Wires leave each arm tube of a drone and enter a closed motor housing. Water in the tube must not follow them, and a tug on the wires must not reach the circuit board behind.

- The tube's bore is 20 mm. Its end butts on a shoulder in the housing with a 17 mm opening.
- Seen from the housing with its motor upward, and measured from the tube's axis, x to the right and y up, two 2.4 mm wires pass at (−5, 4) and (0, 4), and a 1.6 mm lead at (5, 4).
- Some arms also carry a 1.1 mm antenna lead at (0, −2.5). In the others the housing should breathe into the tube there.
- The wires already have connectors on their ends when this part is fitted.
- Vibration, rain, −10 to 40 °C outside.
- 3,600 a year, six to an aircraft.

Soft silicone can seal a tube and four leads at once, and it is pressed in a simple two-part tool.

The plug is 20.5 mm across, so the tube squeezes it by 0.25 mm a side. A small chamfer leads it in. It is 4 mm long for grip, but a 17 mm recess, 2 mm deep, leaves only a 2 mm web for the wires to cross. The rim round the recess rests on the housing's shoulder, so the plug cannot leave the tube; against a tug the other way its squeeze in the tube holds it.

The wire holes are 0.25 mm smaller than the wires and grip them. All three stand in one row, so a single knife cut along it opens them for the connectors, and the tube's squeeze closes the cut again. The antenna lead's hole is 1 mm; left empty, it is the vent. The cut along the row does not reach it, so by that cut alone a lead with its connector on cannot get in. Plugs for the arms with an antenna get a second cut, from this hole straight up to the middle wire's, 6.5 mm from centre to centre: the connector passes through the row, and the lead slides down into its hole. The other plugs stay without it. A knife removes no silicone, so both cuts stand in the program as comments, and one moulding serves all six arms.

The part in build123d (millimetres):

```python
"""Tube plug. Seals the tube's outer end, and keeps the wires' pull off the drive board."""

import math
from build123d import *

def slope(angle):
    return math.tan(math.radians(angle))


CUT = Mode.SUBTRACT
CENTRE = [(0, 0)]
DRAFT = 1
SEAL_SQUEEZE = 0.25  # a side in the tube, but on the diameter of the wire holes
ARM_WIRES, COAX_D = [(2.4, "red", -1), (2.4, "black", 0), (1.6, "white", 1)], 1.1  # diameter, colour, lane
WIRE_PITCH = 5
POD_WIRE_Z = 4
POD_COAX_Z = -2.5
TUBE_D = 22
TUBE_WALL = 1
NECK_SEAL_T = 2
TUBE_PLUG_T = 4
LEAD_IN = 0.4
SOCKET_WAY = 17


def pegs(places, d, z0, z1, taper=0, mode=Mode.ADD, plane=Plane.XY):
    """Round bosses, d across at z0, that narrow toward z1 by the taper."""
    height = abs(z1 - z0)
    with Locations(*[plane.location * Location((x, y, (z0 + z1) / 2), (0 if z1 > z0 else 180, 0, 0)) for x, y in places]):
        return Cone(d / 2, d / 2 - height * slope(taper), height, mode=mode) if taper else Cylinder(d / 2, height, mode=mode)


def holes(places, d, z0, z1, taper=0, plane=Plane.XY):
    pegs(places, d, z0, z1, taper, CUT, plane)


with BuildPart() as plug:
    pegs(CENTRE, TUBE_D - 2 * (TUBE_WALL - SEAL_SQUEEZE), 0, -TUBE_PLUG_T)
    chamfer(plug.edges().sort_by(Axis.Z)[0], LEAD_IN)
    holes(CENTRE, SOCKET_WAY, 0, NECK_SEAL_T - TUBE_PLUG_T, DRAFT)
    for d, _, lane in ARM_WIRES:  # a knife cut along this row lets the plugs pass
        holes([(lane * WIRE_PITCH, POD_WIRE_Z)], d - SEAL_SQUEEZE, 0, -TUBE_PLUG_T)
    holes([(0, POD_COAX_Z)], COAX_D - 0.1, 0, -TUBE_PLUG_T)  # takes the antenna lead, by a second cut up to the middle wire's hole; left uncut, lets a corner pod breathe

result = plug.part
```
